A card reader marks its tapping zone with a glowing outline. This part brings the light there.
- Datum: centre of the outline; depths are behind the reader's face, mm.
- Light to show: a band 1.8 wide, 67.5 x 48 outside, corners R8. Opaque film hides the rest; its back is at depth 1.2.
- Source: twelve side-view LEDs on a white circuit board at depth 7. They stand in a ring within 8 of the centre and face outwards.
- Frame in front: inner face at depth 2.6, with an opening of 68.5 x 49, R8.5.
- The part is held between frame and board.
- Taps of 5 N on the 1 mm panel in front must not bend it far.
- 20,000 needed each year.

Light enters in the middle and has to leave in a thin band at the edge, facing forwards. A clear acrylic plate 2.5 mm thick carries it outwards. At the plate's edge a 45 degree bevel turns it forwards. Acrylic reflects totally beyond about 42 degrees, which covers level rays but leaves them only 3 degrees to spare: much of the light that slants towards the board leaks out through the bevel. The white board behind throws part of it back, so the bevel has no mirror coat, but the outline is dimmer than with total reflection.

The rim above the bevel is about 2.4 mm wide. It reaches some 0.3 mm under the film on both sides of the visible band, so its edges don't show. Its front face is etched to scatter the light.

The LEDs stand in a window of 8 mm radius, with a scallop of 1.4 mm radius before each one to spread its beam. A shoulder of 71.5 x 52 mm bears behind the frame, and the plate rests on the board. Four 2 mm posts end 0.15 mm short of the film and back the panel when it is tapped.

It is injection moulded in a polished tool.

The model, in CadQuery:

```python
"""Light guide. A clear plate, lit edgewise from a window in its middle. A scallop before each LED spreads its light, and the bevel turns it up into the frosted rim."""

import cadquery as cq

DRAFT = 0.6
PLAY = 0.15
FLOOR_Z = -2.6
PANEL_T = 1
MASK_T = 0.2
MASK_Z = -PANEL_T - MASK_T
RING = (67.5, 48)
RING_CORNER = 8
GUIDE_T, GUIDE_MARGIN, GUIDE_SHOULDER = 2.5, 0.35, 2
GUIDE_POSTS, GUIDE_POST_D = [(x, y) for x in (-13, 13) for y in (-8, 8)], 2
TAP_LEDS, TAP_LED_R, SCALLOP_R = 12, 8, 1.4
ANTENNA_Z = -7


def level(z):
    return cq.Workplane("XY", origin=(0, 0, z))


def posts(places, d, z_from, z_to, taper=DRAFT):
    """Round bosses or their holes, narrowing from z_from to z_to."""
    return level(z_from).pushPoints(places).circle(d / 2).extrude(z_to - z_from, taper=taper)


def ring(grow):
    """The outline of the lit ring, grown or shrunk."""
    return (
        cq.Sketch()
        .rect(RING[0] + 2 * grow, RING[1] + 2 * grow)
        .vertices()
        .fillet(RING_CORNER + grow)
    )


plate_z, inner = ANTENNA_Z + GUIDE_T, GUIDE_MARGIN - GUIDE_T
guide = level(ANTENNA_Z).placeSketch(ring(inner)).extrude(GUIDE_T, taper=-45)
for grow, z in ((GUIDE_SHOULDER, FLOOR_Z), (GUIDE_MARGIN, MASK_Z - PLAY)):  # shoulder and rim
    guide = guide.union(level(plate_z).placeSketch(ring(grow)).extrude(z - plate_z, taper=DRAFT))
guide = guide.cut(level(plate_z).placeSketch(ring(inner)).extrude(-plate_z, taper=-DRAFT))
guide = guide.union(posts(GUIDE_POSTS, GUIDE_POST_D, plate_z, MASK_Z - PLAY))  # they back the tap panel
guide = guide.cut(level(plate_z).circle(TAP_LED_R).extrude(-GUIDE_T))
guide = guide.cut(
    level(plate_z)
    .polarArray(TAP_LED_R, 0, 360, TAP_LEDS)
    .circle(SCALLOP_R)
    .extrude(-GUIDE_T)
)

result = guide
```
